In a tractor's rear axle a sleeve on each side, 200 a year, holds one differential bearing and both bearings of the final pinion, all on one axis and in oil. Measured outward from the tractor's middle, the case has 110 mm bores at 72 to 92 and 163 to 193 mm, its outer face is at 193 with a 0.5 mm shim, and a brake with a 90 mm spigot and four M12 bolts on a 160 mm circle seats at 201; the bearing rings are all 90 mm outside, the differential's backing at 67 and the pinion's lying at 72 to 92 and 176 to 196; one sleeve carries a 110 mm coil, ending at 65. The pinion, 88 mm across, enters from outside and meets a gear of 374 mm diameter, 219 mm to the rear, at 100 to 160 mm, with 30 kN at the teeth.

Three bearings on one axis suggest one sleeve, turned all over so that their seats run true to each other. I cast it in ductile iron round a core, since solid bar would lose most of its metal as chips.

The barrel is 109.96 mm outside and fits both bores of the case and the coil. A 5 mm shoulder, 82 mm in bore, separates the differential's ring from the pinion's. From there the bore is 90 mm right through, so the 88 mm pinion slides in from outside.

The gear reaches to 32 mm from the sleeve's axis. I mill a window from 28 mm outward and 68 mm long, which leaves 4 mm free all round the gear. About two thirds of the ring remains there, and the case supports the barrel on both sides of it. The 7.5 mm flange is clamped between shim and brake by the brake's own four bolts.

CAD program (build123d, mm):

```python
"""Bearing quill. Its nose holds a bearing of the differential, its bore both bearings of a bull pinion; the bull gear reaches in through the window."""

import math
from build123d import *

LEAD_IN = 0.8
CLEAR = {3: 3.4, 4: 4.5, 5: 5.5, 6: 6.6, 8: 9, 10: 11, 12: 13.5, 16: 17.5, 20: 22}
PAD_X = 193
WEB_X = (72, 92)
QUILL_D, QUILL_NOSE, QUILL_SHIM, QUILL_WINDOW = 110, 53, 0.5, 28  # the quills carry the differential and the bull pinions
QUILL_FLANGE = 184
CARRIER_HALF, BRAKE_X = 67, 201
BULL_X = (100, 160)
BRAKE_BOLTS = (160, 4, 45)
CUT = Mode.SUBTRACT


def spot(axis, level, u=0, v=0):
    return Vector({"X": (level, u, v), "Y": (u, level, v), "Z": (u, v, level)}[axis])


def plane(axis, level):
    return {"X": Plane.YZ.offset(level), "Y": Plane.XZ.offset(-level), "Z": Plane.XY.offset(level)}[axis]


def polar(radius, angle, centre=(0, 0)):
    return centre[0] + radius * math.cos(math.radians(angle)), centre[1] + radius * math.sin(math.radians(angle))


def pitch_circle(d, count, start=0.0, centre=(0, 0)):
    return [polar(d / 2, start + 360 * k / count, centre) for k in range(count)]


def rounded_run(points, closed=True):
    """Lines through (u, v) or (u, v, corner radius)."""
    corners, edges = [], []
    for k, p in enumerate(points):
        here = Vector(p[:2])
        if len(p) < 3 or not p[2]:
            corners.append((here, None, here))
            continue
        a, b = ((Vector(q[:2]) - here).normalized() for q in (points[k - 1], points[(k + 1) % len(points)]))
        half = math.radians(a.get_angle(b)) / 2
        leg = p[2] / math.tan(half)
        corners.append((here + a * leg, here + (a + b).normalized() * (p[2] / math.sin(half) - p[2]), here + b * leg))
    for k, (start, middle, end) in enumerate(corners):
        if middle is not None:
            edges.append(Edge.make_three_point_arc(start, middle, end))
        onward = corners[(k + 1) % len(corners)][0]
        if (closed or k + 1 < len(corners)) and (onward - end).length > 1e-6:
            edges.append(Edge.make_line(end, onward))
    return Wire(edges)


def outline(points):
    face = Face(rounded_run(points))
    return face if face.normal_at().Z > 0 else Face(rounded_run(points[::-1]))


def disc(d, centre=(0, 0)):
    return Face(Wire.make_circle(d / 2, Plane((*centre, 0))))


def pad(sketch, axis, start, end, mode=Mode.ADD, draft=0.0):
    """Extrudes one sketch or several between two levels."""
    faces = [plane(axis, start) * face for face in (sketch if isinstance(sketch, list) else [sketch])]
    way = spot(axis, end - start).normalized()
    extrude([f if f.normal_at().dot(way) > 0 else -f for f in faces], abs(end - start), dir=way, taper=draft, mode=mode)


def studs(d, centres, axis, start, end, mode=Mode.ADD):
    pad([disc(d, c) for c in centres], axis, start, end, mode)


def holes(d, centres, axis, start, end):
    studs(d, centres, axis, start, end, CUT)


def block(x0, x1, y0, y1, z0, z1, r=0.0, mode=Mode.ADD):
    box = Solid.make_box(abs(x1 - x0), abs(y1 - y0), abs(z1 - z0), Plane((min(x0, x1), min(y0, y1), min(z0, z1))))
    add(box.fillet(r, box.edges()) if r else box, mode=mode)


def turned(profile, axis="Z", centre=(0, 0), mode=Mode.ADD):
    """Revolves a closed profile of (diameter, level) or (diameter, level, corner radius)."""
    origin, way, out = spot(axis, 0, *centre), spot(axis, 1), spot(axis, 0, 1, 0)
    face = Plane(origin, out, out.cross(way)) * outline([(p[0] / 2, *p[1:]) for p in profile])
    revolve(face, Axis(origin, way), mode=mode)


def stepped(start, *steps, bore=0.0, edge=LEAD_IN):
    """The profile of a shaft or sleeve: (diameter, level where it ends) from start on, with both ends chamfered."""
    points, level = [], start
    for d, end in steps:
        points, level = points + [(d, level), (d, end)], end
    if edge:
        (d0, _), (d1, _) = points[0], points[-1]
        points = [(d0 - 2 * edge, start), (d0, start + edge), *points[1:-1], (d1, level - edge), (d1 - 2 * edge, level)]
    if bore and edge:
        return [(bore, start + edge), (bore + 2 * edge, start), *points, (bore + 2 * edge, level), (bore, level - edge)]
    return [(bore, start), *points, (bore, level)]


def quill_turned():
    with BuildPart() as quill:
        turned(stepped(QUILL_NOSE, (QUILL_D - 0.04, PAD_X + QUILL_SHIM), (QUILL_FLANGE, BRAKE_X)))
        turned([(0, QUILL_NOSE), (92, QUILL_NOSE), (90, QUILL_NOSE + 1), (90, CARRIER_HALF), (82, CARRIER_HALF), (82, WEB_X[0]), (90, WEB_X[0]), (90, BRAKE_X - 1), (92, BRAKE_X), (0, BRAKE_X)], mode=CUT)
    return quill.part


with BuildPart() as quill:
    add(quill_turned())
    block(QUILL_WINDOW, QUILL_D, -QUILL_D, QUILL_D, BULL_X[0] - 4, BULL_X[1] + 4, mode=CUT)
    holes(CLEAR[12], pitch_circle(*BRAKE_BOLTS), "Z", PAD_X, BRAKE_X)

result = quill.part
```
